Base of a window cleaning robot. It carries two wheel drives and forms the lower part of their vacuum duct (2.1 kPa). Origin: body's middle on the glass, z away from it, mm. Items marked * repeat, turned 180° about z.

- Shell: rim at z=29, oval of radius 69 about x=±74, stepped inside to radius 68 up to z=31.1; screw bosses end at z=43, at (±112,±41.5) and (-10,±58).
- Drive*: 20 mm boss through the floor at (74,0); three 2.9 mm screws 24 from it at 0°, 120°, 270°, seat z=30.2; 27.7 mm motor along y=-19 to -57 at x=54, z=35.
- Duct cover*: seat z=34, gasket 1 mm, along straight lines with corners at (37,-37.5), (37,-63.3), (72,-63.3), (105.3,-10), (105.3,26.5), (0,44.5), rounded by 5, 5, 6, 31, 31 and 100; screws (110.5,8), (84,-54), (62,39.2), (26,-45).
- Wheel*: 3 mm felt seal, radius 30.5 to 34.5, free face z=14.6; air passes inside it.
- Receiver board: z=24, screws (11,56), (39,56), eye (19,56).
- Motor leads: two of 1.3 mm from each motor leave the duct side by side under the gasket, at (73.8,-59.2) and (-38.1,59.2).
- Rope: x=±133.5, 250 N outward.

60,000 yearly.

So many seats on one base call for a single moulding. I use PC-ABS for its toughness under the rope's jerk, as an open tray with a 1.8 mm floor and 2.1 mm walls.

The duct is a wall that rises from the floor to z = 33, which leaves the gasket its 1 mm. Air enters through sector openings between 19.5 and 28.5 mm radius. They span 60°, 60° and 30°, so they miss the drive's three bosses. Those bosses are tall and slim, so each gets four gussets.

The floor's underside is at z = 17, with a groove 0.6 mm deep that centres the felt and sets its free face at 14.6. A saddle stands 0.3 mm clear of each motor and catches it in a knock.

Wells rise from the floor to the shell's bosses, so the case screws go in from below. Each rope hole is a tube with 1.8 mm walls, tied to the rim by a rib. A tongue 2 mm high on the rim locates the shell.

The part in FreeCAD (millimetres):

```python
"""Chassis."""

import math

import FreeCAD as App
import Part
from FreeCAD import Vector

AXIS_X = 74  # wheel axes, and the centres of the body's round ends
BODY_R = 69
WALL = 1.8
RIB = 1.2
DRAFT = 0.75
FLOOR_Z = 17  # underside of the chassis
DECK_Z = FLOOR_Z + WALL
SEAM_Z = 29
RIM_TAPER = 5
RIM_EDGE = 3
LAP_R, LAP_H = 68, 2  # half lap of the seam
PLAY, LONG_PLAY = 0.1, 0.2  # between small mouldings, and between long ones
ROPE_X, ROPE_D, NOTCH_R = 133.5, 6.5, 6
NOTCH_LOW_Z = 23.5
BIG = (2.9, 9.5, 5.5, 2.4, 2.3, 6, 3.2)
SMALL = (2.2, 6.5, 4.2, 1.8, 1.75, 4.6, 2.4)
KEY_X = 10
SHELL_SCREWS = [(x, s * y) for x, y in ((112, 41.5), (-KEY_X, 58), (-112, 41.5)) for s in (1, -1)]
SHELL_BOSS_Z, WELL_D = 43, 6.4
PORT_R, PORT_SPANS = (19.5, 28.5), [(30, 60), (150, 60), (300, 30)]  # air openings round each hub, clear of the drive's bosses: from which angle, and how far
SEAL_R = (30.5, 34.5)
SEAL_SINK = 0.6
WORM_X = 20
WORM_Z = 35
MOTOR_D = 27.7
MOTOR_L = 37.8
MOTOR_Y = -19
CASE_Z = 32
CASE_BOSS_R = 9.9
MOUNT_R, MOUNT_ANGLES, GUSSET_L, GUSSET_Z = 24, (0, 120, 270), 7, 28.5
DUCT = [(37, -37.5, 5), (37, -63.3, 5), (72, -63.3, 6), (105.3, -10, 31), (105.3, 26.5, 31), (0, 44.5, 100)]
DUCT_Z = 33
GASKET_GAP = 1
COVER_Z = DUCT_Z + GASKET_GAP
COVER_SCREWS = [(110.5, 8), (84, -54), (62, 39.2), (26, -45)]
WIRE_EXITS = [(73.8, -59.2), (-38.1, 59.2)]  # each motor lead leaves the duct in a slot of its own, which the gasket closes
WIRE_SLOT, WIRE_PITCH = 1.4, 2.6
RECEIVER_Z = 24
RECEIVER_HOLES, RECEIVER_EYE, RECEIVER_EYE_D = [(11, 56), (39, 56)], (19, 56), 4
FAR = 120  # beyond any face
ORIGIN, AXIS_Z = Vector(0, 0, 0), Vector(0, 0, 1)


def polar(r, angle):
    return r * math.cos(math.radians(angle)), r * math.sin(math.radians(angle))


def both_ends(places):
    """The places of the front half, and the same turned half round the z axis."""
    return [(s * x, s * y) for s in (1, -1) for x, y in places]


def on_drives(places):
    return both_ends([(AXIS_X + x, y) for x, y in places])


def slab(plan, size, start, end, draft=DRAFT):
    """Extrudes an outline of that size from one level to another; it narrows on the way by the draft."""
    narrowing = abs(end - start) * math.tan(math.radians(draft))
    first = plan(size).translated(Vector(0, 0, start))
    last = plan(size - narrowing).translated(Vector(0, 0, end))
    return Part.makeLoft([first, last], True, True)


def posts(places, d, tip, root, draft=DRAFT):
    """Bosses, or the cores of holes: d across at the tip, wider by the draft toward the root."""
    long = abs(root - tip)
    way = Vector(0, 0, math.copysign(1, root - tip))
    wide = d / 2 + long * math.tan(math.radians(draft))
    if draft:
        return [Part.makeCone(d / 2, wide, long, Vector(x, y, tip), way) for x, y in places]
    return [Part.makeCylinder(d / 2, long, Vector(x, y, tip), way) for x, y in places]


def pilots(places, screw, mouth, bottom):
    """Pilot holes for thread-forming screws, with a lead-in; the draft leaves them at size in the middle of the screw's grip."""
    draft = 0.55
    d = screw[4] - 2 * (mouth - bottom - screw[0]) * math.tan(math.radians(draft))
    return posts(places, d, bottom, mouth, draft) + posts(places, screw[4], mouth - 0.4, mouth, 40)


def turned(points):
    """Revolves a section of (radius, level) corners about z."""
    section = Part.makePolygon([Vector(r, 0, z) for r, z in points + points[:1]])
    return Part.Face(section).revolve(ORIGIN, AXIS_Z, 360)


def around(solid):
    """The solid, and the same turned half round the z axis."""
    return [solid, solid.rotated(ORIGIN, AXIS_Z, 180)]


def ribs(lines, root, tip, thick=RIB):
    """Straight ribs between pairs of points, of that thickness at the tip."""
    solids = []
    for a, b in lines:
        long = math.dist(a, b)
        growth = 2 * abs(tip - root) * math.tan(math.radians(0.6))
        sections = []
        for length, width, z in ((long, thick + growth, root), (long - growth, thick, tip)):
            x, y = length / 2, width / 2
            sections.append(Part.makePolygon([Vector(-x, -y, z), Vector(x, -y, z), Vector(x, y, z), Vector(-x, y, z), Vector(-x, -y, z)]))
        rib = Part.makeLoft(sections, True, True)
        angle = math.degrees(math.atan2(b[1] - a[1], b[0] - a[0]))
        rib.Placement = App.Placement(Vector((a[0] + b[0]) / 2, (a[1] + b[1]) / 2, 0), App.Rotation(AXIS_Z, angle))
        solids.append(rib)
    return solids


def fin(side, root, tip, thick=RIB):
    """A radial rib along +x, with that outline of (radius, level) corners seen from its side."""
    outline = Part.makePolygon([Vector(r, -2 * thick, z) for r, z in side + side[:1]])
    plate = Part.Face(outline).extrude(Vector(0, 4 * thick, 0))
    return plate.common(ribs([((0, 0), (FAR, 0))], root, tip, thick)[0])


def slot_plan(x0, x1, r):
    """A slot along x, with the centres of its round ends at x0 and x1."""
    return Part.Wire([
        Part.LineSegment(Vector(x0, -r, 0), Vector(x1, -r, 0)).toShape(),
        Part.Arc(Vector(x1, -r, 0), Vector(x1 + r, 0, 0), Vector(x1, r, 0)).toShape(),
        Part.LineSegment(Vector(x1, r, 0), Vector(x0, r, 0)).toShape(),
        Part.Arc(Vector(x0, r, 0), Vector(x0 - r, 0, 0), Vector(x0, -r, 0)).toShape(),
    ])


def oval_plan(r):
    return slot_plan(-AXIS_X, AXIS_X, r)


def notch_plan(r):
    return slot_plan(ROPE_X, ROPE_X + 20, r)


def duct_plan(grow):
    """The duct's outline, moved outward by grow."""
    corners = [(Vector(s * x, s * y, 0), r) for s in (1, -1) for x, y, r in DUCT]
    arcs = []
    for i, (corner, r) in enumerate(corners):
        before, after = corners[i - 1][0], corners[(i + 1) % len(corners)][0]
        u, v = (corner - before).normalize(), (after - corner).normalize()
        # outward normals of the two sides; turn is -1 in a hollow corner
        m, n = Vector(u.y, -u.x, 0), Vector(v.y, -v.x, 0)
        turn = math.copysign(1, u.cross(v).z)
        centre = corner - (m + n) * (r * turn / (1 + m.dot(n)))
        reach = r * turn + grow
        arcs.append([centre + way * reach for way in (m, (m + n).normalize(), n)])
    edges = []
    for arc, following in zip(arcs, arcs[1:] + arcs[:1]):
        edges.append(Part.Arc(*arc).toShape())
        edges.append(Part.LineSegment(arc[2], following[0]).toShape())
    return Part.Wire(edges)


def sectors(radii, spokes, spoke_w, span, start):
    """Openings between two radii, parted by radial spokes."""
    pitch = 360 / spokes
    faces = []
    for k in range(round(span / pitch)):
        a = start + k * pitch
        arcs = []
        for r in radii:
            lean = math.degrees(math.asin(spoke_w / 2 / r))
            arcs.append([Vector(*polar(r, t), 0) for t in (a + lean, a + pitch / 2, a + pitch - lean)])
        near, far = arcs
        faces.append(Part.Face(Part.Wire([
            Part.Arc(*far).toShape(),
            Part.LineSegment(far[2], near[2]).toShape(),
            Part.Arc(*near[::-1]).toShape(),
            Part.LineSegment(near[0], far[0]).toShape(),
        ])))
    return faces


MOTOR_X = AXIS_X - WORM_X


def tray(inset):
    """The chassis' outer body, or the body that lies inset inside it."""
    bottom = FLOOR_Z + min(inset, WALL)
    body = slab(oval_plan, BODY_R - inset, SEAM_Z, bottom, RIM_TAPER)
    return body.makeFillet(max(RIM_EDGE - inset, 1), [e for e in body.Edges if e.CenterOfMass.z < bottom + 0.1])


rope, wheels = both_ends([(ROPE_X, 0)]), on_drives([(0, 0)])

room = tray(WALL + 0.3)
room = room.cut(around(slab(notch_plan, NOTCH_R + WALL + 0.2, FLOOR_Z, NOTCH_LOW_Z + WALL, 1.5)))
room = room.cut(ribs([(p, (p[0] * 1.1, 0)) for p in rope], NOTCH_LOW_Z, SEAM_Z, WALL))
# floor ribs from the duct to the rim
spokes = [((AXIS_X + polar(31, a)[0], polar(31, a)[1]), (AXIS_X + polar(BODY_R + 2, a)[0], polar(BODY_R + 2, a)[1])) for a in (-22, 22, 75)]
room = room.cut(ribs([[(s * x, s * y) for x, y in line] for line in spokes for s in (1, -1)], FLOOR_Z, DECK_Z + 3))

duct = slab(duct_plan, 0.2, DECK_Z - 0.5, DUCT_Z)
duct = duct.cut(slab(duct_plan, 0.1 - WALL, DUCT_Z, DECK_Z - 0.5))
for x, y in WIRE_EXITS:
    for s in (1, -1):
        lead = Part.Face(slot_plan(-WIRE_SLOT / 2, WIRE_SLOT / 2, WIRE_SLOT / 2)).extrude(Vector(0, 0, 5 * WALL))
        lead.Placement = App.Placement(Vector(x + 2.5 * WALL, y + s * WIRE_PITCH / 2, DUCT_Z), App.Rotation(Vector(0, 1, 0), -90))
        duct = duct.cut(lead)

chassis = tray(0).cut(room)
lap = slab(oval_plan, LAP_R - LONG_PLAY, SEAM_Z, SEAM_Z + LAP_H, 2)
lap = lap.cut(slab(oval_plan, BODY_R - WALL - 0.3, SEAM_Z, SEAM_Z + LAP_H, 0))
chassis = chassis.fuse(lap).removeSplitter()
chassis = chassis.fuse(duct).removeSplitter()
# rope eyes
chassis = chassis.fuse(posts(rope, ROPE_D + 2 * WALL, SEAM_Z + LAP_H, NOTCH_LOW_Z + 1)).removeSplitter()
chassis = chassis.cut(around(slab(notch_plan, NOTCH_R + 0.2, FLOOR_Z - 1, NOTCH_LOW_Z, 1.5)))
chassis = chassis.cut(posts(rope, ROPE_D, NOTCH_LOW_Z - 1, SEAM_Z + LAP_H))
# wells for the case screws
chassis = chassis.fuse(posts(SHELL_SCREWS, WELL_D + 3, SHELL_BOSS_Z, FLOOR_Z + 1)).removeSplitter()
chassis = chassis.cut(posts(SHELL_SCREWS, WELL_D, SHELL_BOSS_Z - WALL, FLOOR_Z - 1))
chassis = chassis.cut(posts(SHELL_SCREWS, BIG[6], FLOOR_Z, SHELL_BOSS_Z, 0))
# air openings and pilot of each drive
for start, span in PORT_SPANS:
    for face in sectors(PORT_R, 12, 2.4, span, start):
        opening = face.translated(Vector(AXIS_X, 0, FLOOR_Z)).extrude(Vector(0, 0, WALL))
        chassis = chassis.cut(around(opening))
chassis = chassis.cut(posts(wheels, 2 * CASE_BOSS_R + 0.3, FLOOR_Z, DECK_Z, 0))
# grooves for the wheels' seals
inner, outer = SEAL_R[0] - PLAY, SEAL_R[1] + PLAY
groove = turned([(inner - PLAY, FLOOR_Z), (inner, FLOOR_Z + SEAL_SINK), (outer, FLOOR_Z + SEAL_SINK), (outer + PLAY, FLOOR_Z)])
chassis = chassis.cut(around(groove.translated(Vector(AXIS_X, 0, 0))))
# saddles that catch the motors in a knock
saddle_y = MOTOR_Y - MOTOR_L + 10
saddle = ribs([((MOTOR_X - 11, saddle_y), (MOTOR_X + 11, saddle_y))], FLOOR_Z + 1, WORM_Z - 7, 1.4)[0]
saddle = saddle.cut(Part.makeCylinder((MOTOR_D + 0.6) / 2, 4, Vector(MOTOR_X, saddle_y - 2, WORM_Z), Vector(0, 1, 0)))
chassis = chassis.fuse(around(saddle)).removeSplitter()
# four gussets on each boss of a drive
foot = BIG[5] / 2 - 1
gusset = fin([(foot, DECK_Z - 0.5), (GUSSET_L, DECK_Z - 0.5), (GUSSET_L - 0.1, DECK_Z + 1), (foot + 1.6, GUSSET_Z), (foot, GUSSET_Z)], DECK_Z - 0.5, GUSSET_Z)
gussets = []
for a in MOUNT_ANGLES:
    for x, y in on_drives([polar(MOUNT_R, a)]):
        gussets += [gusset.rotated(ORIGIN, AXIS_Z, a + 90 * k).translated(Vector(x, y, 0)) for k in range(4)]
chassis = chassis.fuse(gussets).removeSplitter()
# bosses for the drives, the duct cover and the receiver board
mounts = on_drives([polar(MOUNT_R, a) for a in MOUNT_ANGLES])
for places, screw, top in ((mounts, BIG, CASE_Z - WALL), (both_ends(COVER_SCREWS), BIG, COVER_Z), (RECEIVER_HOLES, SMALL, RECEIVER_Z)):
    chassis = chassis.fuse(posts(places, screw[5], top, FLOOR_Z + 1)).removeSplitter()
    chassis = chassis.cut(pilots(places, screw, top, DECK_Z - 0.4))
chassis = chassis.cut(posts([RECEIVER_EYE], RECEIVER_EYE_D, FLOOR_Z, DECK_Z, 0))

result = chassis.removeSplitter()
Part.show(result)
```
